Please design the beam that joins the front and rear uprights at the top of a weight rack, one on each side. An end plate, 70 mm wide and 150 mm tall, is welded on at each end; the plates' inner faces are 539 mm apart. From the plates' middle, M12 bolts lie 60 mm up and down, with 24 mm washers and nuts on the beam's side.

When a loaded bar lands on the rack's safety arms, the uprights rock fore and aft. Allow 0.45 kN·m in the vertical plane at one end of the beam.

A bracket for a spare 20 kg bar bolts to the beam's outer side with two M12 bolts, 60 mm apart and level with the beam's middle. The owner should be able to choose its place along the beam. The bar hangs upright from the bracket's middle. Plates up to 450 mm across are stored on the outer sides of the rear uprights, centred 315 mm behind the beam's middle. Indoors; 2,000 a year.

Rocking loads the beam in the vertical plane, so the tube stands on edge: 50 mm wide, 75 mm tall, 3 mm wall. Its modulus is about 14,100 mm³, and 0.45 kN·m gives 32 MPa. The material is S355 tube.

A height of 75 mm still leaves 10 mm between the tube and the nuts' washers for the weld bead.

For the bracket I drill seven 13.5 mm holes through both side walls, 60 mm apart and centred on the length. Any neighbouring pair takes it, which gives six places; in the two rearmost, a hung bar would touch 450 mm plates stored on the rack. The holes lie at mid-height, where bending stress is near zero, so they cost almost no strength.

The tube is sawn to 539 mm, drilled, welded to its end plates and powder-coated.

CAD program (CadQuery, mm):

```python
"""Side beam. The origin is at its middle; z runs along its length and y points up."""

import cadquery as cq

TUBE, NARROW, CORNER = 75, 50, 5        # sides and corner radius of the box tubes
WALL = 3
THICK = 8
BOLT_HOLE = 13.5
DEPTH = 630
BEAM_PITCH = 60
BEAM_HOLES = [i * BEAM_PITCH for i in range(-3, 4)]
BEAM_END = (DEPTH - TUBE) / 2 - THICK
w = NARROW
h = TUBE
start = -BEAM_END
end = BEAM_END
along_x = BEAM_HOLES

bore = (
    cq.Workplane("XY", origin=(0, 0, start))
    .rect(w - 2 * WALL, h - 2 * WALL)
    .extrude(end - start)
    .edges("|Z")
    .fillet(CORNER - WALL)
)

bolt_holes = (
    cq.Workplane("YZ")
    .pushPoints([(0, z) for z in along_x])
    .circle(BOLT_HOLE / 2)
    .extrude(w, both=True)
)

tube = (
    cq.Workplane("XY", origin=(0, 0, start))
    .rect(w, h)
    .extrude(end - start)
    .edges("|Z")
    .fillet(CORNER)
    .cut(bore)
    .cut(bolt_holes)
)

result = tube
```
